A long rod beside a robot's forearm keeps the wrist level. Its two ends are cast eyes; this part is the length between them.

- The eyes' pivots are 1,300 mm apart, and each eye's shoulder stands 90 mm from its pivot.
- From each shoulder a solid tongue, 102.8 x 32.8 mm and 50 mm long, enters this part. It is bonded with epoxy in a gap of 0.6 mm all round.
- Two 10 mm pins cross each tongue through its 32.8 mm thickness, 28 mm from the shoulder and 56 mm apart, and must be able to carry the whole force.
- Force: 8.5 kN held, 17 kN in a stop, push or pull.
- In an overrun the rod's centre line comes within 81 mm of the axis of a 48 mm axle, in a groove 48 mm wide.
- Light; it rides on the arm. Indoors. 300 a year.

The tongues and the glue gap fix the inside at 104 x 34 mm, so a box section is the natural choice. It can be sawn from bar length. A section with just this inside is not usual stock, so it needs an extrusion die of its own, a cost that 336 m a year can bear.

With a 3 mm wall in 6061-T6 it measures 110 x 40 mm. That leaves 4 mm each side in the axle's groove, and 81 − 24 − 55 = 2 mm above the axle itself. A thicker wall would use that up.

Strength does not ask for more. Over 1,300 mm the tube buckles at about 95 kN, against 17. If the pins carry everything, they press on two walls each: 17,000 / (4 x 10 x 3) = 142 MPa, which the alloy bears.

The length is 1,300 − 2 x 90 = 1,120 mm. The eight pin holes, two through each side at each end, are reamed in a jig, since they set the distance between pivots. The ends stay unpainted inside for the glue.

The part in build123d (millimetres):

```python
"""Upper rod."""

import math
from dataclasses import dataclass
from build123d import *

FORE_L = 1300
PITCH = {3: 0.5, 4: 0.7, 5: 0.8, 6: 1, 8: 1.25, 10: 1.5, 12: 1.75, 16: 2, 20: 2.5}


def near(point, y):
    """The plane at (x, z) and y that faces the near side."""
    return Plane((point[0], y, point[1]), (1, 0, 0), (0, -1, 0))


def outline(corners, inset=0):
    """A face of lines and tangent arcs through corners (x, y), (x, y, radius) or, for a round end about (x, y), (x, y, radius, "eye"), anticlockwise."""
    circles = [(Vector(c[0], c[1]), c[2] if len(c) == 4 else 0) for c in corners]
    headings = [math.atan2((b - a).Y, (b - a).X) + math.asin((ra - rb) / (b - a).length) for (a, ra), (b, rb) in zip(circles, circles[1:] + circles[:1])]

    def right(heading):
        return Vector(math.sin(heading), -math.cos(heading))

    arcs = []
    for k, (corner, (centre, radius)) in enumerate(zip(corners, circles)):
        come, turn = headings[k - 1], (headings[k] - headings[k - 1]) % math.tau
        if len(corner) == 3:
            turn = (turn + math.pi) % math.tau - math.pi
            radius = math.copysign(corner[2], turn)
            centre = centre - right(come + turn / 2) * (radius / math.cos(turn / 2))
        arcs.append([centre + right(come + turn * f) * (radius - inset) for f in (0, 0.5, 1)] if radius else [centre])
    edges = []
    for arc, following in zip(arcs, arcs[1:] + arcs[:1]):
        if len(arc) == 3:
            edges.append(Edge.make_three_point_arc(*arc))
        edges.append(Edge.make_line(arc[-1], following[0]))
    return Face(Wire(edges))


def profile(corners):
    """A half section (radius, z), for revolving about Z."""
    return Plane.XZ * outline(corners)


@dataclass(frozen=True)
class Holes:
    """A pattern of holes: "drill", "ream" or "tap". A blind thread is drilled three pitches deeper."""

    name: str
    plane: Plane
    points: tuple
    d: float
    depth: float
    how: str = "drill"
    through: bool = False
    fine: float = 0
    sink: float = 0
    counterbore: tuple = ()

    @property
    def pitch(self):
        return self.fine or PITCH[self.d]

    def places(self, lift=0):
        return [self.plane.location * Pos(x, y, lift) for x, y in self.points]

    def tools(self):
        r, side = self.d / 2, []
        if self.how == "tap" and not self.through:
            side = [(r - self.pitch / 2, -self.depth - 3 * self.pitch), (r - self.pitch / 2, -self.depth)]
        side.append((r, -self.depth))
        if self.sink:
            side += [(r, r - self.sink / 2), (self.sink / 2, 0)]
        elif self.counterbore:
            side += [(r, -self.counterbore[1]), (self.counterbore[0] / 2, -self.counterbore[1])]
        tool = Solid.revolve(profile([(0, side[0][1]), *side, (side[-1][0], 0.5), (0, 0.5)]), 360, Axis.Z)
        return [place * tool for place in self.places()]


def machine(*features):
    """Cuts the features from the part that is being built."""
    add([tool for feature in features for tool in feature.tools()], mode=Mode.SUBTRACT)


def pair(spacing):
    return ((0, spacing / 2), (0, -spacing / 2))


ROD_TUBE = (40, 110, 3, 6)
EYE_NECK = 90
ROD_TUBE_L = FORE_L - 2 * EYE_NECK
CROSS_PIN, CROSS_PIN_X = (10, ROD_TUBE[0]), 28  # two through each tongue carry the rod's force and set its length
TONGUE_PINS = Holes("cross pins", near((EYE_NECK + CROSS_PIN_X, 0), -ROD_TUBE[0] / 2), pair(56), CROSS_PIN[0], ROD_TUBE[0] + 0.5, "ream", through=True)
TUBE_PINS = [Holes("cross pins", near((x, 0), -ROD_TUBE[0] / 2), TONGUE_PINS.points, *CROSS_PIN, "ream", through=True) for x in (CROSS_PIN_X, ROD_TUBE_L - CROSS_PIN_X)]

width, height, wall, corner = ROD_TUBE
with BuildPart() as tube:
    with BuildSketch(Plane.YZ):
        RectangleRounded(width, height, corner)
        RectangleRounded(width - 2 * wall, height - 2 * wall, corner - wall, mode=Mode.SUBTRACT)
    extrude(amount=ROD_TUBE_L)
    machine(*TUBE_PINS)

result = tube.part
```
